Inside the robot's forearm a long shaft takes the last axis's drive from its motor to a bevel gear at the wrist. Measure everything from the bottom of the motor coupling's bore.

- Coupling: bore 15 mm, from 0 to 16, keyway 5 mm.
- Needle bearings without inner rings, for a 15 mm shaft: 299 to 315 and 907 to 923.
- Bevel gear: bore 15 H7, keyway 5 mm, from 943 to 958. It is a mitre gear of module 2 with 20 teeth, 8 mm wide, their middle at 957. An end plate with an M5 screw keeps it, and needs the shaft to end 0.5 mm inside the gear.
- Thrust bearings, 15 mm in the bore: 16 to 20 and 939 to 943. A 15 mm lip seal: 20.5 to 24.5.
- A hollow shaft with a 20 mm bore surrounds this one between the bearings.

Torque is 8.3 N m, 23 at peak, at up to 3,240 rpm. Two M6 set screws at 9 mm lock the coupling to this shaft, one on the key and one on the shaft a quarter turn on. The forearm grows when warm, and the motor's shaft then slides in the coupling's other end; leave 1 mm free between this shaft and the bottom of its bore. 300 a year.

The bearings, coupling and gear all want 15 mm, so one diameter serves nearly the whole length of 956.5 mm. Peak torque gives 35 MPa of shear in the plain shaft.

Whirling sets the span. The longest, 558 mm, lies between the first needle bearing and the third one asked for below. Over that length a simply supported 15 mm steel bar whirls at about 5,800 rpm, above the 3,240 it runs at. Without the first bearing the span would be some 860 mm and the figure about 2,450.

Bending sets the bearings near the gear. At 8.3 N m the gear's teeth, at a mean radius of 17.2 mm, push it sideways with 483 N. With the second needle bearing at 907 to 923 and none close behind it, they would push 42 mm beyond its middle. The gear would move 0.36 mm aside, where bevel teeth bear some 0.1, and the shaft would tilt by 8 mrad and ride on the ends of the needles. The hollow shaft's designer is therefore asked to move that bearing up to 922 to 938, just inside the hollow shaft's end, and to add a third at 857 to 873, 65 mm behind it. Both sit in one bore of 21 mm, 82 mm deep from that end. The teeth then push only 27 mm beyond the second bearing, and the gear moves 0.02 mm, and 0.06 at peak. The stress is no trouble: 110 MPa at peak torque, which C45 bears.

The needles run straight on the shaft, so it needs a hard, true surface. C45 bright bar is sawn to length, induction-hardened from 18 to 938 mm and ground. The ends stay soft for the key seats, the thread and the coupling's set screw.

There is no shoulder to clamp the bevel gear against. The last 14.5 mm are therefore ground to 15.03 mm, a press fit in the gear. Each end has a key seat 12 mm long and 3 deep, and the wrist end an M5 thread. Square ends would cut the lips of the seals that pass over the one and scrape the bore of the gear pressed on the other. So the coupling end tapers down to 13 mm over its last 3 mm, and the wrist end has a taper 0.4 mm deep and 2 mm long. The lips also cross the coupling end's key seat, whose edges are rounded and polished by hand.

The model, in build123d:

```python
"""Twist shaft. z runs toward the wrist; the bottom of the coupling's bore is at z = 251."""

import math
from collections import namedtuple
from build123d import *

FOREARM_LENGTH = 1225
LEAD_IN = 0.8
PRESS = 0.03
PITCH = {3: 0.5, 4: 0.7, 5: 0.8, 6: 1, 8: 1.25, 10: 1.5, 12: 1.75, 16: 2, 20: 2.5}
KEY = {15: (5, 5, 3), 22: (6, 6, 3.5), 25: (8, 7, 4), 30: (8, 7, 4), 35: (10, 8, 5), 45: (5, 5, 2.5), 130: (10, 8, 5)}
TWIST_SHAFT = (15, 0, 252, 1208.5)
Bevel = namedtuple("Bevel", "module teeth face bore hub front back")  # catalogue mitre gears with H7 bores; the bore's front and back from the apex
TWIST_BEVEL = Bevel(2, 20, 8, 15, 28, 16, 31)


def up(z, x=0, y=0):
    return Plane((x, y, z), (1, 0, 0), (0, 0, 1))


def ahead(x, y=0, z=0):
    return Plane((x, y, z), (0, 1, 0), (1, 0, 0))


def outline(corners):
    """A sketch through corners (x, y); a third number rounds that corner, or chamfers it if negative."""
    if sum(a[0] * b[1] - a[1] * b[0] for a, b in zip(corners, [*corners[1:], corners[0]])) < 0:
        corners = corners[::-1]
    points, turns = [Vector(*c[:2]) for c in corners], []
    for k, (corner, p) in enumerate(zip(corners, points)):
        size = corner[2] if len(corner) > 2 else 0
        a, b = (points[k - 1] - p).normalized(), (points[(k + 1) % len(points)] - p).normalized()
        half = math.radians(a.get_angle(b)) / 2
        back = size / math.tan(half) if size > 0 else -size
        crown = [p + (a + b).normalized() * (size / math.sin(half) - size)] if size > 0 else []
        turns.append([p + a * back, *crown, p + b * back] if size else [p])
    edges = []
    for turn, following in zip(turns, [*turns[1:], turns[0]]):
        if len(turn) > 1:
            edges.append(Edge.make_three_point_arc(*turn) if len(turn) == 3 else Edge.make_line(*turn))
        if (turn[-1] - following[0]).length > 1e-6:
            edges.append(Edge.make_line(turn[-1], following[0]))
    return Face(Wire(edges))


def turn(profile, plane=Plane.XY, mode=Mode.ADD):
    """Revolves a profile of (radius, height) about the plane's normal."""
    revolve(plane.location * (Plane.XZ.location * outline(profile)), Axis(plane.origin, plane.z_dir), mode=mode)


def pad(corners, plane, height, mode=Mode.ADD):
    extrude(plane.location * outline(corners), height, dir=plane.z_dir, mode=mode)


Seat = namedtuple("Seat", "plane d height spigot fit", defaults=(0, 0))
Flat = namedtuple("Flat", "plane width length height")
Rim = namedtuple("Rim", "plane corners height")
Holes = namedtuple("Holes", "plane spots d depth thread pitch spot ream", defaults=(0, 0, None, False))
Keyseat = namedtuple("Keyseat", "plane width length depth")
Chamfer = namedtuple("Chamfer", "plane length")
Sinks = namedtuple("Sinks", "plane spots d")


def tapped(plane, spots, size, thread, through=False, pitch=0):
    pitch = pitch or PITCH[size]
    return Holes(plane, spots, size, thread if through else thread + 3 * pitch, thread, pitch)


def cutters(cut):
    """The solids that a machined feature takes away."""
    with BuildPart() as tool:
        if isinstance(cut, Flat):
            Box(cut.width, cut.length, cut.height, align=(Align.CENTER, Align.CENTER, Align.MIN))
        elif isinstance(cut, Rim):
            pad(cut.corners, Plane.XY, cut.height)
        elif isinstance(cut, Keyseat):
            with BuildSketch():
                SlotOverall(cut.length, cut.width)
            extrude(amount=cut.depth, both=True)
        elif isinstance(cut, Sinks):
            turn([(0, -2), (cut.d / 2 - 2, -2), (cut.d / 2 + 1, 1), (0, 1)])
        elif isinstance(cut, Chamfer):
            pad([(LEAD_IN + 1, 1), (-1, 1), (-1, -LEAD_IN - 1)], ahead(-cut.length / 2), cut.length)
        elif isinstance(cut, Seat):
            r, s, c = cut.d / 2, cut.spigot / 2, LEAD_IN
            wall = [(r, cut.fit - c), (r + c, cut.fit)] if cut.fit and not s else [(r, cut.height)]
            core = list(dict.fromkeys([(s - c, cut.height), (s - c, cut.fit), (s, cut.fit - c)])) if cut.fit and s else [(s, cut.height)]
            turn([(s, 0), (r, 0), *wall, *core])
        else:
            r, drill = cut.d / 2, (cut.d - cut.pitch) / 2
            mouth = [(r, 0), (cut.spot[0] / 2, 0), (cut.spot[0] / 2, cut.spot[1]), (0, cut.spot[1])] if cut.spot else [(r, 0), (0, 0)]
            floor = [(drill, -cut.depth), (drill, -cut.thread), (r, -cut.thread)] if 0 < cut.thread < cut.depth else [(r, -cut.depth)]
            turn([(0, -cut.depth), *floor, *mouth])
    return [cut.plane.location * Pos(*spot) * tool.part for spot in (cut.spots if isinstance(cut, (Holes, Sinks)) else [(0, 0)])]


def machine(cuts):
    if cuts:
        add([tool for cut in cuts for tool in cutters(cut)], mode=Mode.SUBTRACT)


def keyseat(shaft, z, length, key=None):
    width, _, seat = key or KEY[shaft]
    return Keyseat(Plane((shaft / 2, 0, z), (0, 0, 1), (1, 0, 0)), width, length, seat)


def round_piece(profile, cuts=()):
    with BuildPart() as piece:
        turn(profile)
        machine(cuts)
    return piece.part


KEY_LENGTH = 12
COUPLING_KEY_X = 260
TWIST_SHAFT_KEYS, TWIST_SHAFT_THREAD = [keyseat(15, z, KEY_LENGTH) for z in (COUPLING_KEY_X, FOREARM_LENGTH - 24)], tapped(up(TWIST_SHAFT[3]), [(0, 0)], 5, 11)
TWIST_SEAT, TWIST_SEAT_X = TWIST_SHAFT[0] + PRESS, FOREARM_LENGTH - TWIST_BEVEL.back  # r6 under the bevel, as this shaft has no shoulder to clamp it against

# Depth and length of the end tapers: one opens the seals' lips, the other starts the shaft in the gear
SEAL_LEAD, GEAR_LEAD = (1, 3), (0.4, 2)

d, _, start, end = TWIST_SHAFT

result = round_piece([(0, start), (d / 2 - SEAL_LEAD[0], start), (d / 2, start + SEAL_LEAD[1]), (d / 2, TWIST_SEAT_X), (TWIST_SEAT / 2, TWIST_SEAT_X),
                      (TWIST_SEAT / 2, end - GEAR_LEAD[1]), (TWIST_SEAT / 2 - GEAR_LEAD[0], end), (0, end)], [*TWIST_SHAFT_KEYS, TWIST_SHAFT_THREAD])
```
